A servo inside a boat swings a steering nozzle outside it. This part carries the motion through the transom.

Measured from the servo's pin:
- The nozzle's pin is 137 mm away when steering is straight.
- A rod end sits on each pin. Its shank ends 16 mm from the pin and has an M4 thread, of which 9 mm is to be engaged.
- A lock nut 2.2 mm thick follows the servo's rod end.
- A rubber bellows grips the part between 45 and 52 mm. It is made for a 4 mm round, smooth surface.
- Travel is 14 mm each way.
- With the nozzle jammed at full lock, the servo pushes or pulls with 3 N m on a 14 mm arm, about 210 N.
- The outer end lives in salt spray.

Yearly need: 120, two per boat.

The bellows wants a smooth 4 mm round and the rod ends want M4, so bright 4 mm bar serves as it comes. It only needs facing, chamfering 0.5 mm and threading at both ends. Stainless 316, passivated, stands the spray outside.

Length follows from the pins: 137 - 2 x (16 - 9) = 123 mm. The thread at the servo end stops before the bellows' grip, so the rubber seals on plain bar.

Pushing is the worse case. Between pins 137 mm apart, a 4 mm steel rod buckles at π² x 193,000 x 12.6 / 137² = 1,280 N, six times the jammed servo's push. Even if it were only as thick as the thread's root all along, it would hold about 480 N. A thicker rod would gain nothing and would need turned-down ends.

CAD program (CadQuery, mm):

```python
"""Pushrod, along z. Its servo end lies at z = 0, which is 7 mm from the servo's pin."""

import cadquery as cq

PIVOT_AT = 112
EYE_REACH = 16
EYE_THREAD = 9
SERVO_AT = -25

PUSHROD = PIVOT_AT - SERVO_AT - 2 * (EYE_REACH - EYE_THREAD)

result = cq.Workplane("XY").circle(2).extrude(PUSHROD).faces("<Z or >Z").edges().chamfer(0.5)
```
